Cover one side of a robot's forearm and wrist; two are used on each arm, 240 a year in all. The datum is the wrist centre, with x forward along the forearm, y outward from the parting plane and z up.

- At x −436 a fixed elbow cover ends in a ring 180 mm across. The forearm rolls ±165° against it.
- Drive parts reach y 116 on one side of the arm; the other side needs less.
- The fork has flat seats at z +54 and −54, with M5 threads at x −200 and −150, y 20. Separate spacers, bonded into the cover, stand on them and need a screw opening of 10.5 mm.
- The wrist's round cap, 84 mm in radius and reaching y 52, swings up and down past the front.
- A separate liner, bonded into the cover, walls in the front opening behind x −90 and outside y 55. It keeps fingers from the drive belt.
- Surfaces are white, wipeable and flame class V-0. Patients may touch them.

The forearm's top and bottom seats mirror each other, so I make the cover symmetrical about its middle height. Turned over, the same piece closes the other side, and one forming plug serves all 240. The price is some spare room on the side without the drive.

The shape starts as a half round of 90 mm radius, 2 mm clear of the elbow's ring, and swells to 123 mm deep at the wrist. With a 3 mm wall it passes the drive parts by about 4 mm.

Vacuum-formed ABS V0 suits a shell of this size without an injection mould. It draws straight outward, and the rims flare a little for release.

Routing opens the front from x −90 and out to y 55. The wrist cap then has 6 mm behind it and 3 mm beside it. Two 10.5 mm holes above and two below lead the screws into the spacers. Left open, they would be pits about 24 mm deep over the screw heads, which no cloth can wipe. So I close each with a bought plug of soft silicone rubber, white and V-0, pressed in after the screw. Its ribbed shank, 10 mm long, grips the 10.5 mm bore and ends about 14 mm above the screw head; the spacer's bore runs straight on behind the wall and leaves no edge for a snap-in plug. The plug's thin head, 14 mm across, has to be soft to lie close, as the skin falls about 0.5 mm over that width. Each cover takes four plugs, which makes 960 a year.

The part in FreeCAD (millimetres):

```python
"""Forearm cover. The left half; turned over, it is the right one."""

import math

import FreeCAD as App
import Part
from FreeCAD import Vector

FOREARM = 820
WALL = 3  # covers
SEAM = 0.5  # each half stops this far from the parting


def smooth(rows):
    """A function of the first column that runs through the rows and never overshoots them."""
    xs = [r[0] for r in rows]
    rates = [[(v - u) / (b[0] - a[0]) for u, v in zip(a[1:], b[1:])] for a, b in zip(rows, rows[1:])]
    slopes = [rates[0], *([2 * p * q / (p + q) if p * q > 0 else 0 for p, q in zip(a, b)] for a, b in zip(rates, rates[1:])), rates[-1]]

    def at(x):
        k = min(max(sum(v <= x for v in xs) - 1, 0), len(xs) - 2)
        h = xs[k + 1] - xs[k]
        t = min(max((x - xs[k]) / h, 0), 1)
        return [(1 + 2 * t) * (1 - t) ** 2 * a + t * (1 - t) ** 2 * h * p + t * t * (3 - 2 * t) * b + t * t * (t - 1) * h * q
                for a, b, p, q in zip(rows[k][1:], rows[k + 1][1:], slopes[k], slopes[k + 1])]
    return at


def spaced(line, count):
    """So many points at even steps along a line of points."""
    run = [0]
    for a, b in zip(line, line[1:]):
        run.append(run[-1] + math.dist(a, b))
    points, i = [], 1
    for k in range(count):
        s = run[-1] * k / (count - 1)
        while i < len(run) - 1 and run[i] <= s:
            i += 1
        t = (s - run[i - 1]) / (run[i] - run[i - 1])
        points.append(tuple(u + (v - u) * t for u, v in zip(line[i - 1], line[i])))
    return points


def faired(line):
    """The line with its tight turns eased; its ends stay."""
    return [line[0], *(tuple((a + 4 * b + c) / 6 for a, b, c in zip(*line[k - 1:k + 2])) for k in range(1, len(line) - 1)), line[-1]]


def section(along):
    """The outline of the skin at one place, from rim to rim, as (along, across, depth)."""
    first, last = FOREARM_ROWS[0][0], FOREARM_ROWS[-1][0]
    sizes, reach = smooth(FOREARM_ROWS), min(20, (along - first) / 2, (last - along) / 2)
    low, high, depth, n = (sum(v) / 7 for v in zip(*(sizes(along + reach * k / 2) for k in range(-3, 4))))
    into, m, line = 0, 2, []
    if last - along < FOREARM_END[0]:
        into, m = 1 - (last - along) / FOREARM_END[0], FOREARM_END[1]
    for k in range(241):
        turn = math.pi * k / 240
        rise = (1 - into ** n) * math.sin(turn) ** 2 if 0 < k < 240 else 0
        wide = math.copysign(max((1 - rise) ** (m / n) - into ** m, 0) ** (1 / m), math.cos(turn))
        line.append((along, (low + high - wide * (high - low)) / 2, depth * rise ** (1 / n)))
    return spaced(line, 4 * FOREARM_NET[1])


def skin_net(inset=0):
    """Points on the skin, or on the face that lies inset under it. The rims flare a little, for draft."""
    count, across = FOREARM_NET
    length, power = FOREARM_END
    a, b = FOREARM_ROWS[0][0], FOREARM_ROWS[-1][0] - length
    places = [a + (b - a) * k / 200 for k in range(201)]
    places += [b + length * math.cos(math.radians(t)) ** (2 / power) for t in range(88, 3, -2)]
    fine = [spaced(section(x), across) for x in places]
    net = [faired(spaced(row, across)) for row in zip(*(faired(spaced(column, count)) for column in zip(*fine)))]
    beyond = 0.3 if inset else 0
    out = []
    for i, row in enumerate(net):
        out.append([])
        for j, point in enumerate(row):
            u = Vector(*net[min(i + 1, len(net) - 1)][j]) - Vector(*net[max(i - 1, 0)][j])
            v = Vector(*row[min(j + 1, len(row) - 1)]) - Vector(*row[max(j - 1, 0)])
            normal = u.cross(v)
            normal.normalize()
            moved = Vector(*point) + normal * (1.2 * max(1 - point[2] / 40, 0) ** 2 - inset)
            out[i].append((moved.x, moved.y, moved.z if 0 < j < len(row) - 1 else -beyond))
    out[0] = [(a - beyond, *p[1:]) for p in out[0]]
    place = sum(p[0] for p in out[-1]) / len(out[-1])
    out[-1] = [(place, *p[1:]) for p in out[-1]]
    return out


def lofted(net):
    """The solid between a net of points and the planes of its rim and its ends."""
    wires = []
    for row in net:
        points = [Vector(a, SEAM + d, b) for a, b, d in row]
        curve = Part.BSplineCurve()
        curve.interpolate(Points=points, Parameters=[float(k) for k in range(len(points))])
        wires.append(Part.Wire([curve.toShape(), Part.makeLine(points[-1], points[0])]))
    body = Part.makeLoft(wires, True, False, False, 8)
    ends = [f for f in body.Faces if isinstance(f.Surface, Part.Plane)]
    rim, skin = sorted((f for f in body.Faces if not isinstance(f.Surface, Part.Plane)), key=lambda f: f.CenterOfMass.y)
    flat_rim = Part.makeFace(rim.OuterWire, "Part::FaceMakerBullseye").Faces[0]
    if flat_rim.normalAt(0, 0).y > 0:
        flat_rim.reverse()
    shell = Part.Shell([skin, flat_rim, *ends])
    shell.sewShape()
    return Part.Solid(shell)


def skin_body(inset=0):
    return lofted(skin_net(inset))


def skin_shell():
    """Half a cover, of even thickness."""
    return skin_body().cut(skin_body(WALL))


ROLL_SEAM, ROLL_R = 385, 90  # where the forearm's cover meets the elbow's, from the elbow's axis, which lies FOREARM behind the wrist centre; and their radius there
FOREARM_ROWS = tuple((x, -half, half, depth, full) for x, half, depth, full in
                     ((ROLL_SEAM + 1 - FOREARM, ROLL_R, ROLL_R, 2), (-320, 87, 106, 2.8), (-200, 87, 121, 3.6), (0, 87, 123, 4.2), (88, 84, 123, 4.2)))
FOREARM_END = (60, 2.8)  # length of the rounded end, and how full it is
FOREARM_NET = (60, 44)  # points along and across


def block(x0, x1, y0, y1, z0, z1):
    return Part.makeBox(x1 - x0, y1 - y0, z1 - z0, Vector(x0, y0, z0))


FORK_HALF = 54
CHEEK_INSIDE = 55
FOREARM_COVER_SCREWS = [(x, y) for x in (-200, -150) for y in (-20, 20)]
WRIST_SLOT = -90
BOSS_BORE = 10.5  # a soft plug with a ribbed shank closes each hole over its screw

cover = skin_shell()
cover = cover.cut(block(WRIST_SLOT, 200, -CHEEK_INSIDE, CHEEK_INSIDE, -100, 100))
for x, y in FOREARM_COVER_SCREWS:
    if y > 0:
        for side in (1, -1):
            cover = cover.cut(Part.makeCylinder(BOSS_BORE / 2, 50, Vector(x, y, side * FORK_HALF), Vector(0, 0, side)))

result = cover
Part.show(result)
```
